A robot vacuum's side brush is driven by this output gear at 160 rpm. Taking the chassis floor's upper face as zero: the driving nylon pinion (module 0.5, 10 teeth, shifted +0.3) is 17.5 mm away, from 2.4 to 6.4 mm, and a larger wheel on its pin sweeps over this gear from 6.4 mm up. A fixed stub comes down on the axis to 3.5 mm; it tapers from 3.68 mm thick at 5.9 mm to 3.63 at its end. Below, a plain bearing of 8.2 mm bore runs from 2 to −5 mm; it and the stub are of glass-filled nylon, and its top ring ends at 2.3. The brush's hub has a square socket, 5.24 mm wide, from −5.6 to −8.9 mm, and is held by a 2.2 mm thread-forming screw from below. The gear goes in from above. A caught brush puts 0.12 N m on it. Two a robot make 60,000 a year.

Gear, shaft and square are one acetal moulding, so no joint between them can work loose, and acetal runs without care against the nylon pinion. The glass in bearing and stub can scour it. With the brush caught, the load on the bearing is light, about 0.2 MPa, but the teeth push with 8.5 N level with the stub, which can take nearly all of it: about 1 MPa on 3.65 × 2.4 mm. A life test has to show the wear, at the stub above all.

The wheel has 60 teeth, is 3.5 mm wide, and ends at 5.9 mm, 0.5 below the wheel that sweeps over it. A 3.95 mm hole in its top turns on the fixed stub. The 8 mm shaft turns in the lower bearing, so the gear is held at both ends.

The square is 5.2 mm wide, and its corners lie inside the shaft's 8 mm, so the part drops through the bearing from above. The shaft's end at −5.6 mm makes a shoulder for the hub. The square takes the torque: 0.12 N m over 3.3 mm of length, on flats 4 mm wide between the rounded corners, gives about 7 MPa at the flats' edges. The screw only holds the brush up. Its hole meets a core from above, which keeps the shaft's wall even.

The part in build123d (millimetres):

```python
"""Side gear."""

import math
from functools import cache
from build123d import *

FLOOR = 15
RIB_DRAFT = 0.6
SMALL_PILOT = 1.75
SHIFT, BACKLASH = 0.3, 0.09
SIDE_GEAR = (0.5, 60)


def polar(r, angle, x=0, y=0):
    return x + r * math.cos(math.radians(angle)), y + r * math.sin(math.radians(angle))


SIDE_SQUARE_END = 6.1


def polygon(points, r=0):
    face = Face(Wire.make_polygon([(x, y, 0) for x, y in points]))
    face = face if face.normal_at().Z > 0 else Face(Wire.make_polygon([(x, y, 0) for x, y in points[::-1]]))
    return face.fillet_2d(r, face.vertices()) if r else face


def rect(x0, x1, y0, y1, r=0):
    return polygon([(x0, y0), (x1, y0), (x1, y1), (x0, y1)], r)


def prism(face, z0, z1, draft=0):
    """The outline at z0, drawn to z1 and narrowing on the way by the draft."""
    way = 1 if z1 > z0 else -1
    solid = Solid.extrude(Pos(0, 0, z0) * face, (0, 0, z1 - z0))
    sides = [f for f in solid.faces() if f.bounding_box().size.Z > abs(z1 - z0) / 2]
    return solid.draft(sides, Plane((0, 0, z0), z_dir=(0, 0, way)), draft) if draft else solid


def block(x0, x1, y0, y1, z0, z1, draft=0, r=0):
    return prism(rect(x0, x1, y0, y1, r), z0, z1, draft)


def post(x, y, d, z0, z1, draft=0):
    """A round post or hole, d across at z0."""
    base, height = Plane((x, y, z0), x_dir=(1, 0, 0), z_dir=(0, 0, z1 - z0)), abs(z1 - z0)
    return Solid.make_cone(d / 2, d / 2 - height * math.tan(math.radians(draft)), height, base) if draft else Solid.make_cylinder(d / 2, height, base)


def turned(profile, x=0, y=0):
    """A profile of (r, z) revolved about z; (r, z, radius) rounds that corner."""
    face = polygon([p[:2] for p in profile])
    for p in profile:
        if len(p) > 2:
            face = face.fillet_2d(p[2], [face.vertices().sort_by_distance((*p[:2], 0))[0]])
    return Pos(x, y) * Solid.revolve(Plane.XZ * face, 360, Axis.Z).rotate(Axis.Z, 180)


def pilot_hole(x, y, d, z0, z1):
    """A drafted hole for a thread-forming screw, d across at its middle."""
    taper = abs(z1 - z0) * math.tan(math.radians(RIB_DRAFT)) / 2
    return turned([(0, z0), (d / 2 + taper + 0.25, z0), (d / 2 + taper, z0 + math.copysign(0.3, z1 - z0)), (d / 2 - taper, z1), (0, z1)], x, y)


def cut(*shapes):
    add(list(shapes), mode=Mode.SUBTRACT)


@cache
def teeth(gear, pinion):
    """A 20 degree involute outline. A pinion has a tooth on the x axis, a wheel a gap."""
    (m, count), shift, pressure = gear, SHIFT if pinion else -SHIFT, math.radians(20)
    pitch = m * count / 2
    base, tip, root = pitch * math.cos(pressure), pitch + m * (0.95 + shift), pitch - m * (1.25 - shift)
    involute = lambda a: math.tan(a) - a
    at_pitch = (m * (math.pi / 2 + 2 * shift * math.tan(pressure)) - BACKLASH * (0.4 if pinion else 1.6)) / (2 * pitch)
    half = lambda r: math.degrees(at_pitch + involute(pressure) - involute(math.acos(min(base / r, 1))))
    radii, edges = (root, (max(root, base) + tip) / 2, tip), []
    for k in range(count):
        a = (k + (0 if pinion else 0.5)) * 360 / count
        rise, fall = [polar(r, a - half(r)) for r in radii], [polar(r, a + half(r)) for r in radii[::-1]]
        edges += [Edge.make_three_point_arc(*rise), Edge.make_line(rise[2], fall[0]), Edge.make_three_point_arc(*fall), Edge.make_line(fall[2], polar(root, a + 360 / count - half(root)))]
    return Face(Wire(edges))


with BuildPart() as gear:
    add([prism(teeth(SIDE_GEAR, False), 2.4, 5.9), post(0, 0, 8, 3, -5.6), block(-2.6, 2.6, -2.6, 2.6, -5, SIDE_SQUARE_END - FLOOR, RIB_DRAFT, 0.6)])
    cut(post(0, 0, 3.95, 5.9, 3.35, RIB_DRAFT), post(0, 0, 2.8, 4, -1.5, RIB_DRAFT), pilot_hole(0, 0, SMALL_PILOT, SIDE_SQUARE_END - FLOOR, -1))

result = gear.part
```
